This is the driven half of a slipping clutch under each reel of a car cassette player. Heights count from the underside of the reel hub's flange, which is 15 mm across and 1 mm thick, above an acetal sleeve of 4.0 mm: a rubber-tyred wheel drives the part from the side between -1.0 and +1.0 mm with about 2 N, for winding a rubber roller bears on it from -4.1 to -0.1 mm, and both are set for a rim of 9.5 mm radius. A self-adhesive friction ring, 6 mm inside, 15 mm outside and 1.2 mm thick but pressed to 1.0, sits between it and the flange; a spring 5.5 mm across pushes up from below with 1.7 N, another wheel begins at -2.8 mm, it turns at about 168 rpm and slips on the sleeve throughout play, and 400,000 are needed a year.

Because the drum slips on an acetal sleeve for hours, it is moulded in PA6; two acetal parts would wear each other. The 4.24 mm bore leaves 0.24 mm of play.

It is a shallow cup, 19 mm across and 3 mm high, with a 1 mm floor and a 1.2 mm rim. The floor carries the friction ring on top and takes the spring underneath. The rim rises round the hub's flange, 0.8 mm clear of it, so the tyre gets its full 2 mm of width without adding height. The underside stays 0.8 mm above the next wheel.

The bore is only 1 mm long and couldn't keep the drum square alone. The tyre tips it with 2 x 1.5 = 3 N mm, while the spring holds it flat on the 15 mm ring with up to 1.7 x 7.5 = 13 N mm.

The model, in OpenSCAD:

```openscad
// Clutch drum. Z = 0 is its underside, 2.0 mm below the underside of the hub's flange.

$fn = 96;

DRUM_R = 9.5;

rotate_extrude()
    polygon([
        [2.12, 0],
        [DRUM_R, 0],
        [DRUM_R, 3],
        [DRUM_R - 1.2, 3],
        [DRUM_R - 1.2, 1],
        [2.12, 1]
    ]);
```
